- Keeps a screwed-on rear housing from working loose when the cord gland's nut is undone. A screwdriver must be able to free it.
- Datum: the housing's axis, and the shoulder it seats on.
- It sits in a window centred 10 mm behind the shoulder, 7.2 mm square inside and 7.4 mm outside. The wall there runs from radius 17.4 to 20.3. From the window's middle round to one side, a panel 6 mm wide is sunk in it to radius 19.8.
- On the side away from the shoulder, the window has a notch for the screwdriver. It is 3.2 mm wide, ends 4.5 mm from the window's middle and goes down to radius 19.
- Under the window the inner part has a row of saw teeth, 8 degrees apart, between radii 16.5 and 17.2 and 4.6 mm wide along the axis. Beside the teeth there is free room down to radius 16.45, up to 4.1 mm from the window's middle.
- Up to 5 N m may act on the housing; friction at the shoulder takes part of it.
- It must lie flush with the grip, within 0.2 mm.
- Indoor use with splashes; 20,000 a year.

The lock must pass through a 7 mm window, hold itself there and block rotation, so it is one small PA6 V0 moulding.

A 0.7 mm cap closes the window, flush with the grip to 0.1 mm. On the panel's side its edge stands 0.45 mm above the panel's floor. A post 3.8 mm wide carries the matching saw teeth, with 0.05 mm of play. Two legs, 0.6 mm thick, straddle the post and go down beside the row of teeth. Their barbs stand out 0.45 mm and catch the window's inner edge at radius 17.3. They catch on a slope of 45 degrees, so that they give way when the lock is lifted. A gap 3.2 mm wide parts the leg on the notch's side and lets a screwdriver in under the cap.

If friction took nothing, 5 N m at radius 17 would be 290 N. On two full tooth flanks of 0.65 x 3.8 mm that is 59 MPa, about as much as PA6 stands. The lock is therefore a guard against creeping loose, and the tightened shoulder has to carry its share.

The flanks lean by some 10 degrees, so 290 N would also push the lock outward with about 50 N, more than the sloped barbs may hold. Friction at the flanks and at the window's side holds it from a coefficient of 0.1 on (2 x 290 x 0.1 = 58 N), about half of what dry PA6 has on itself.

The legs are short: passing the window bends them by about 0.35 mm, some 5% strain at the root, and freeing the lock bends them as far again. That is high even for a snap made once, so it needs a test, in which the lock is fitted and freed several times.

The lock is freed by lifting its cap. The notch ends 1.7 mm above the place where the barbs catch, and a screwdriver there could push a whole leg only 0.55 mm below its root. Drawing a square barb in by 0.35 mm that way would take some 18% strain and break the lock. Instead, a 0.4 x 2.5 mm screwdriver goes in aslant under the cap and levers on the notch's outer edge. A lift of some 0.5 mm draws the barbs in, at the same 5% as in fitting. A lock whose legs have cracked or stay bent in must be replaced.

CAD program (FreeCAD, mm):

```python
"""Housing lock. About the grip's axis. Its toothed post stands in the ratchet, and two barbed legs catch under the grip's wall."""

import math
import FreeCAD as App
import Part
from FreeCAD import Vector

TOOTH, TOOTH_TIP, TOOTH_ROOT, TOOTH_W, TEETH = 8, 17.2, 16.5, 4.6, range(-7, 3)  # ratchet under the lock, 8 degrees a tooth
GRIP_R0 = 20.5
GRIP_WALL = 2.5
LOCK_Z = 10
LOCK_SIZE = 7
LOCK_CAP, LOCK_LEG, LOCK_BARB, LOCK_CATCH, LOCK_POST = 0.7, 0.6, 0.45, 17.4, 3.8  # the barbs' slope begins at LOCK_CATCH
PRY_W = 3.2  # as wide as the window's notch


def polar(r, angle):
    return r * math.cos(math.radians(angle)), r * math.sin(math.radians(angle))


def face(points):
    return Part.Face(Part.makePolygon([*points, points[0]]))


def revolved(*points):
    """A solid about z from (r, z) corners."""
    # The seam lies at -x, away from the lock
    return face([Vector(-r, 0, z) for r, z in points]).revolve(Vector(0, 0, 0), Vector(0, 0, 1), 360)


def ratchet(play=0):
    """Saw teeth about the lock, which lies at +x. Their steep sides stand against unscrewing."""
    teeth = [point for k in TEETH for point in (polar(TOOTH_TIP + play, TOOTH * (k + 0.5)), polar(TOOTH_ROOT + play, TOOTH * (k + 1.45)))]
    return face([Vector(x, y, LOCK_Z - TOOTH_W / 2) for x, y in [(0, 0), *teeth]]).extrude(Vector(0, 0, TOOTH_W))


top, edge, toe = GRIP_R0 - 0.25, LOCK_SIZE / 2, TOOTH_ROOT + 0.05
half = [(top, edge), (LOCK_CATCH, edge), (LOCK_CATCH - LOCK_BARB, edge + LOCK_BARB), (toe, edge),
        (toe, edge - LOCK_LEG), (top - LOCK_CAP, edge - LOCK_LEG), (top - LOCK_CAP, LOCK_POST / 2), (TOOTH_ROOT, LOCK_POST / 2)]

# The sides narrow inwards by 1 degree each, from LOCK_SIZE + 0.1 at the top
inner, outer = top - 2 * GRIP_WALL, top + 1
inner_y, outer_y = [(LOCK_SIZE + 0.1) / 2 + (x - top) * math.tan(math.radians(1)) for x in (inner, outer)]
sides = face([
    Vector(x, y, LOCK_Z - LOCK_SIZE)
    for x, y in [(inner, -inner_y), (outer, -outer_y), (outer, outer_y), (inner, inner_y)]
]).extrude(Vector(0, 0, 2 * LOCK_SIZE))

# Parts the leg at the notch, so that a screwdriver gets under the cap and lifts the lock out
gap = Part.makeBox(
    2 * GRIP_WALL, PRY_W, 4 * LOCK_LEG,
    Vector(top - LOCK_CAP + 0.05 - 2 * GRIP_WALL, -PRY_W / 2, LOCK_Z + edge - 2 * LOCK_LEG),
)
lock = (
    revolved(*[(r, LOCK_Z + z) for r, z in half], *[(r, LOCK_Z - z) for r, z in reversed(half)])
    .common(sides)
    .cut(ratchet(0.05))
    .cut(gap)
)

result = lock
Part.show(result)
```
